Twelve countersunk M6 screws sit in a ring round each large coupling of our robot arm. They need a cover that keeps dirt out of their sockets, feels smooth to a hand and comes off without tools when a fitter changes a joint.

The coupling's sleeve is 176 mm across. The room along it is 20 mm, measured from the shoulder at its inner end, and the screws lie 10 mm from that shoulder with their heads 0.4 below the surface. The links on both sides are 180 across and the cover should be flush with them. On one of the three couplings the screws lie only 6.5 mm from the cover's inner edge, and a housing turns just 0.5 mm past the cover's outer edge, so it must not wander. There a separate ring, also 180 across, fills the inner end of the sleeve up to 0.5 mm from the cover. The neck beside the sleeve is free for pushing the cover aside. Coolant mist, indoors. Three to an arm, 1,200 a year.

No tools and no visible fixing points to something that holds by its own stretch. I make it a plain rubber band, 20 mm wide and 2 mm thick, which fills the step from 176 to 180 mm.

The sleeve that it is cut from is 3 % under size. That grip keeps the band from wandering toward the turning housing, yet a fitter can still roll it over the 180 mm neck to reach the screws. Its width fills the room. On two couplings the 13 mm screw heads lie 3 mm inside both edges; on the third their rims reach a few tenths past the inner edge, so there the band must be pushed the last 0.5 mm home against the ring, which covers the rims and leaves 1 mm to the housing. Even short of that it still covers the sockets for the key.

The section is the same all along, so an extruded sleeve cut to width gives the part with no mould of its own. EPDM keeps its stretch for years indoors, but the oil in coolant swells it, so the bands should be wiped clean and a slack one replaced. I leave the edges square, because a chamfer would open a groove for dirt beside the links.

CAD program (CadQuery, mm):

```python
"""Large band."""

import cadquery as cq

LARGE_COUPLING = dict(d=180, length=20, band=2)
BAND_GRIP = 0.08  # a band's sleeve is 3 % under size and holds by its stretch; it is drawn and cut as it sits

d = LARGE_COUPLING["d"]
width = LARGE_COUPLING["length"]
bore = d - 2 * LARGE_COUPLING["band"] - BAND_GRIP

result = cq.Workplane("XY").circle(d / 2).circle(bore / 2).extrude(width)
```
